Two AAA cells lie side by side in a remote. At one end each cell needs its own contact, joined to a wire. Datum: the cell's axis; mm.

- Cell: 10.3 diameter, plus nub 3.7 diameter. The second cell is 10.8 away, and the two contacts must not touch.
- The same piece serves both ends of polarity. For a minus end a 4 mm coil spring is soldered to its middle.
- Bay floor: from 5.15 to 6.75 below the axis. Two slots, 2.0 × 0.8, pass through it at ±3.2 sideways; their 0.8 runs inward from the bay's end wall.
- The wire is soldered on behind the floor.
- Spring force 2.3 N on the shortest cell and 3.5 N on one 44.3 long, current 0.1 A.
- It must stay in place when the cells are changed or the remote is dropped.
- 200,000 a year.

At 0.1 A the metal's resistance hardly matters, so I choose cheap DC01 steel strip, 0.3 mm thick and nickel plated for a clean contact and easy soldering. It is stamped from strip.

The plate is 9.4 mm wide, which leaves 1.4 mm to its neighbour, and 9.8 mm high. The nub or the spring therefore always meets flat metal. The bay's end wall backs the plate, so the strip does not have to be springy.

Two legs, 1.6 mm wide, pass through the slots with 0.2 mm on either side. Behind the floor they are folded over, with an inside radius of 0.3 mm, equal to the strip. The fold keeps the plate from being pulled out, but not from leaning. The slots leave the legs 0.5 mm of room in a floor 1.6 mm thick, so with its cell out and only the fold to hold it, the plate would tip into the bay by about 0.5 / 1.6 × (1.6 + 9.8) = 3.6 mm at its top, where the next cell may land on it. After soldering, a drop of thick epoxy therefore fills that room in each slot, about 0.5 × 2.0 × 1.6 = 1.6 mm³, level with the floor. It goes in from the bay, since the folded ends cover the slots from behind, and a jig holds the plate against the end wall until it has set. The legs then have no room to lean, and the plate stays upright when the cells are changed. Each folded end is 2.2 mm long and gives the wire a flat place for solder. With two legs the plate cannot twist, and the wire can go to whichever is nearer.

CAD program (CadQuery, mm):

```python
"""AAA contact."""

import math
import cadquery as cq

SIDES = (-1, 1)
THIN = 1.6
PLAY = 0.2
AAA = dict(d=10.3, length=44.3, nub=3.7, pitch=10.8, count=2, y=60.1, z=80, ear=6.4, sink=2.9, guard=0)  # guard=0: no ribs against a reversed cell, which of two only cancels the other
GUARD_TOP = 3.4
STRIP, PLATE_W, LEG_X, LEG_W, LEG_TAB = 0.3, 9.4, 3.2, 1.6, 2.2


def both(half):
    """A whole outline from its right half."""
    return [*half, *((-p[0], *p[1:]) for p in reversed(half) if p[0])]


def contact_sizes(cell):
    """y of the plate's top and bottom edges and of the back of the bay's floor, from the cell's axis."""
    return cell["d"] / 2 - 0.5, -cell["d"] / 2, -cell["d"] / 2 - THIN


def leg_root(cell):
    """y where the fold of a leg begins."""
    return contact_sizes(cell)[2] + STRIP - 0.05


def leg_places(cell, cells):
    return [(k - (cells - 1) / 2) * cell["pitch"] + side * LEG_X for k in range(cells) for side in SIDES]


def contact_blank(cell, cells, foot):
    """The outline of a plate for one cell or two, with its legs ending at foot. A plate for two is notched where it straddles a rib against reversed cells; this one has no notch."""
    top, bottom, _ = contact_sizes(cell)
    end, r = ((cells - 1) * cell["pitch"] + PLATE_W) / 2, LEG_W / 2
    legs = [corner for x in leg_places(cell, cells) for corner in ((x - r, bottom), (x - r, foot), (x + r, foot), (x + r, bottom))]
    gap = (cell["pitch"] - PLATE_W) / 2
    notch = both([(-gap, bottom), (-gap, GUARD_TOP + 2 * PLAY)]) if cells > 1 and cell["guard"] else []
    return [(-end, top), (-end, bottom), *legs[:4 * cells], *notch, *legs[4 * cells:], (end, bottom), (end, top)]


cell = AAA
cells = 1

root = leg_root(cell)
inner, outer = STRIP, 2 * STRIP  # radii of the fold
diag = math.sqrt(0.5)

part = cq.Workplane("XY").polyline(contact_blank(cell, cells, root)).close().extrude(STRIP)
for x in leg_places(cell, cells):  # once the wire is soldered on, epoxy fills the rest of each leg's slot, so that the plate cannot lean
    leg = (
        cq.Workplane("YZ", origin=(x, 0, 0))
        .moveTo(root, 0)
        .threePointArc((root - outer * diag, outer - outer * diag), (root - outer, outer))
        .lineTo(root - outer, outer + LEG_TAB)
        .lineTo(root - inner, outer + LEG_TAB)
        .lineTo(root - inner, outer)
        .threePointArc((root - inner * diag, outer - inner * diag), (root, outer - inner))
        .close()
        .extrude(LEG_W / 2, both=True)
    )
    part = part.union(leg)

result = part
```
